- Shelf under the pens and two 46 mm square inkwells in a writing box, and the roof over two hidden drawers.
- Heights are from the underside of the box's bottom; depths are from the front face of a 9 mm partition that stands on this shelf's rear edge.
- Front wall's inner face 50 mm ahead; end walls 436 mm apart. All three are 12 mm thick and may be grooved 3 mm deep.
- Room in height: 43.5 to 54 mm.
- Below the partition a removable cover, 9 mm thick and 35.5 mm high, is pushed in from behind. Its top is at 43.5 mm.
- A 6 mm push button passes through at mid-length, 16.5 mm ahead. Its 8 mm collar must stop against the underside.
- Load: finger presses of about 10 N. The partition spans between the end walls and carries the writer's hand itself.
- Humidity 35 to 65%; 200 a year.

One thin mahogany board, 441.4 x 62 x 6 mm, with its grain along the length. It lies between 44 and 50 mm, which gives the cover 0.5 mm of room below.

Grooves in three walls hold it. It enters the front one by the full 3 mm and each end by 2.7 mm, so 0.3 mm stays free at each end and the board can't hold the end walls apart at glue-up. Behind, it runs 9 mm under the partition, which is glued along it and stiffens that edge.

The lower rear edge has a 3 mm chamfer. With so little room above the cover, a square edge would catch it whenever it was pushed home leaning by about 4 degrees or more. The button's hole is 6.5 mm, free for the 6 mm button and still 1.5 mm smaller than its collar.

It is cut on the router and left bare.

The part in FreeCAD (millimetres):

```python
"""Pen floor. z = 0 is its top, 50 mm above the underside of the box's bottom; y = 0 is the partition's front face, and the front wall lies toward -y."""

import FreeCAD as App
import Part
from FreeCAD import Vector

WIDTH = 460
WALL = 12
HOUSING = 3
PLAY = 0.5
END_ROOM = 0.3  # at each end of a board that goes in between others
INSIDE = WIDTH - 2 * WALL
PEN_ROW = 50
PARTITION = 9
FLOOR_T = 6
FLOOR_RAMP = 3
HOUSED = HOUSING - END_ROOM
BUTTON_Y = -16.5
BUTTON_D = 6

length = INSIDE + 2 * HOUSED
x = -length / 2
front = -PEN_ROW - HOUSING

profile = Part.makePolygon([
    Vector(x, front, -FLOOR_T),
    Vector(x, PARTITION - FLOOR_RAMP, -FLOOR_T),  # leads the cover in
    Vector(x, PARTITION, -FLOOR_T + FLOOR_RAMP),
    Vector(x, PARTITION, 0),
    Vector(x, front, 0),
    Vector(x, front, -FLOOR_T),
])
floor = Part.Face(profile).extrude(Vector(length, 0, 0))

hole = Part.makeCylinder(
    (BUTTON_D + PLAY) / 2, FLOOR_T + 2, Vector(0, BUTTON_Y, -FLOOR_T - 1)
)

result = floor.cut(hole)
Part.show(result)
```
